A robot's wrist is an aluminium casting that is screwed, from its inside, to the output of a reducer. I want a piece that centres the two on each other, protects the aluminium under the screw heads, and holds a small bearing.

Datum: the inside of the wrist's wall, at the bottom of a 43 mm bore. The wall is 5.5 mm thick, with a 14 mm reamed hole in the middle. Behind it the reducer's output has a 14 mm pilot bore, 5 deep, and eight M6 threads on a 32 circle, 9 deep. The bearing, 9 mm outside and 4 wide, carries the end of the reducer's input shaft and lies from 5.5 to 9.5 mm behind the datum.

In front, a gear sweeps to within 8.9 mm of the wall, and the screw heads take 6 of that. The joint sees 155 N m in an emergency stop. 400 a year.

The joint must hold by friction: eight M6 at 13.7 kN each, on a 16 mm radius, give 8 × 13.7 × 0.12 × 16 = 210 N m, against 155. But a 10 mm head over a 6.6 hole would press on the casting with about 310 MPa, more than A356 stands. A shared steel disc under all eight heads spreads that.

The gear leaves 2.9 mm for the disc, so I make it 2 mm thick. It is 42.4 across, which drops into the 43 bore. At that thickness it has to be strong, hence 42CrMo4.

A spigot of 13.98 mm, 9.5 long, goes through the wall and 4 mm into the reducer's pilot, so one diameter centres both pieces. Its end is bored 9.02 for the bearing, whose outer ring slides in, and 2.5 mm of wall remain round it. A 7.5 mm relief behind the bearing keeps the shaft's end free. The hub is turned, then drilled for the screws.

CAD program (CadQuery, mm):

```python
"""Tilt hub. The datum, the inside of the wrist's wall, is at z = 25; +z runs through the wall into the reducer."""

import cadquery as cq

CLEARANCE = {3: 3.4, 4: 4.5, 5: 5.5, 6: 6.6, 8: 9, 10: 11, 12: 13.5, 14: 15.5, 16: 18}
EDGE = 0.2
SLIDE, END_PLAY = 0.02, 0.1  # the play of a bearing's sliding ring, across and along; its other ring is pressed

CENTRE_D = 14  # the pilot bore in the output face
OUTPUT_BOLTS_D = 32
OUTPUT_SCREW = 6
B_684 = (4, 9, 4)
SEAT_684 = B_684[1] + SLIDE
SLEEVE_D = 43
WRIST_FLOOR = 25
OUT_5 = 30.5
TILT_HUB_T = 2
TILT_HUB_END = OUT_5 + B_684[2]

# the flange
result = (
    cq.Workplane("XY", origin=(0, 0, WRIST_FLOOR - TILT_HUB_T))
    .circle((SLEEVE_D - 0.6) / 2)
    .extrude(TILT_HUB_T)
    .edges("%CIRCLE")
    .chamfer(EDGE)
)

# the pilot, with the bearing's seat and the relief below it
result = (
    result.faces(">Z").workplane()
    .circle((CENTRE_D - SLIDE) / 2)
    .extrude(TILT_HUB_END - WRIST_FLOOR)
    .faces(">Z").workplane()
    .hole(7.5, TILT_HUB_END - (OUT_5 - 1.5))
    .faces(">Z").workplane()
    .hole(SEAT_684, TILT_HUB_END - (OUT_5 - END_PLAY))
    .faces(">Z").edges()
    .chamfer(EDGE)
)
result = (
    result.edges("%CIRCLE")
    .edges(cq.selectors.RadiusNthSelector(0))
    .edges(">Z")
    .chamfer(EDGE)
)

# the output bolts
result = (
    result.faces("<Z").workplane()
    .polarArray(OUTPUT_BOLTS_D / 2, 22.5, 360, 8)
    .hole(CLEARANCE[OUTPUT_SCREW])
)
```
